Each of the four low-voltage terminals, and the earth terminal beside them, needs a conductor that joins three things: the clamped wire, the coil's lead and a circuit board. Five per transformer make 100,000 a year.

Heights run from the core's middle toward the wire entry. An M3 screw at height 33 presses on the conductor's front with 1.2 kN, and the wire is squeezed against its back. The cage round both is 5.6 mm wide inside and 8.6 mm outside. Its walls end at 34.25, and you must keep it from leaving upward.

The plastic cell is 9 mm wide, with grooves 10.1 mm across and 1.1 mm thick that end at 34.25. Its floor, from 27.6 to 29.1, has a 3.3 × 1.1 mm slot with a 2 mm wide branch 4.3 mm forward. Below the floor, a wire of 0.5 mm² is soldered on, and at the earth terminal one of 0.75 mm² beside it. The board has a 2.3 mm hole at height 20.5, between 1.5 and 3.1 mm in front of the conductor's front. The current is 2.63 A.

One flat blank can do all three jobs if it is shaped like a T with a tail. I blank it from 1 mm brass strip, which conducts, bends and solders well, and tin it.

- **Head:** 9.9 mm wide, so it sits in the cell's grooves, with its underside at 34.45. That is 0.2 mm above the cage's walls and keeps the cage in.
- **Body:** 4.4 mm wide, to pass through the cage with 0.6 mm on each side.
- **Shank:** 3.2 mm wide. The shoulders above it rest on the floor, and staking 0.4 mm proud on both faces below the floor locks the bar.
- **Eye:** oblong, 1.5 × 2.3 mm, for two wires side by side. It leaves 1.7 mm² of brass, so 2.63 A gives 1.5 A/mm².
- **Tail:** 1.8 mm wide and bent forward with a 1 mm inside radius. Its diagonal of 2.06 mm enters the 2.3 mm hole, and it stands 1 mm out of the board for soldering.

CAD program (CadQuery, mm):

```python
"""Lower bar: the bar of make_upper_bar with a tail bent into the circuit board; its oblong eye takes the earth terminal's two wires side by side."""

import cadquery as cq

SCREW_Z = 33
BAR_FRONT, BAR_T, BAR_W, BAR_HEAD_W, SHANK_W, STAKE, LEAD_HOLE, LEAD_Z = 77.5, 1, 4.4, 9.9, 3.2, 0.4, 1.5, 25
TAIL_W, TAIL_Z, TAIL_END, LINK_Z = 1.8, 20.5, 81.6, 24.2
CAGE_L = 7
CAGE_T = 1.5
CAGE_R = 0.75
CAGE_STEP = CAGE_L / 2 - CAGE_R - CAGE_T
FLOOR_Z = 27.6
FLOOR_T = 1.5


def both_sides(half):
    """A whole outline from its right half; a corner is (x, y) or (x, y, radius)."""
    return half + [(-x, *rest) for x, *rest in reversed(half)]


FLOOR_TOP, BAR_HEAD_Z = FLOOR_Z + FLOOR_T, SCREW_Z + CAGE_STEP + 0.2
BAR_HALF = [(SHANK_W / 2, LEAD_Z - 2.3, 0.5), (SHANK_W / 2, FLOOR_TOP), (BAR_W / 2, FLOOR_TOP), (BAR_W / 2, BAR_HEAD_Z, 0.5),
            (BAR_HEAD_W / 2, BAR_HEAD_Z, 0.3), (BAR_HEAD_W / 2, BAR_HEAD_Z + 1.4, 0.3), (BAR_W / 2, SCREW_Z + CAGE_L / 2)]


def outline(corners):
    """A face through corners, rounded where they have a radius."""
    points = [c[:2] for c in corners]
    sketch = cq.Sketch().polygon(points + points[:1])
    for x, y, *radius in corners:
        if radius:
            sketch = sketch.reset().vertices(cq.selectors.NearestToPointSelector((x, y, 0))).fillet(radius[0])
    return sketch.reset()


def make_upper_bar(staked=True):
    """Current bar with a solder eye, staked under the carrier's floor; its head sits in the cell's grooves and keeps the cage in."""
    bar = cq.Workplane("XZ").placeSketch(outline(both_sides(BAR_HALF))).extrude(-BAR_T)
    bar = bar.cut(cq.Workplane("XZ").center(0, LEAD_Z).circle(LEAD_HOLE / 2).extrude(-BAR_T))
    if staked:  # without the dents that the tool leaves
        stakes = (
            cq.Workplane("YZ")
            .center(BAR_T / 2, FLOOR_Z)
            .polyline(both_sides([(BAR_T / 2, -0.6), (BAR_T / 2 + STAKE, -0.2), (BAR_T / 2 + STAKE, 0)]))
            .close()
            .extrude(SHANK_W / 2, both=True)
        )
        bar = bar.union(stakes)
    return bar


staked = True

body, tip, low, high = make_upper_bar(staked), BAR_FRONT - TAIL_END, TAIL_Z - BAR_T / 2, TAIL_Z + BAR_T / 2
tail = (
    cq.Workplane("YZ")
    .placeSketch(outline([(BAR_T, LEAD_Z - 2), (0, LEAD_Z - 2), (0, high, BAR_T), (tip, high), (tip, low), (BAR_T, low, 2 * BAR_T)]))
    .extrude(TAIL_W / 2, both=True)
)
eye = (
    cq.Workplane("XZ")
    .center(0, (LEAD_Z + LINK_Z) / 2)
    .slot2D(LEAD_Z - LINK_Z + LEAD_HOLE, LEAD_HOLE, 90)
    .extrude(-BAR_T)
)

result = body.union(tail).cut(eye)
```
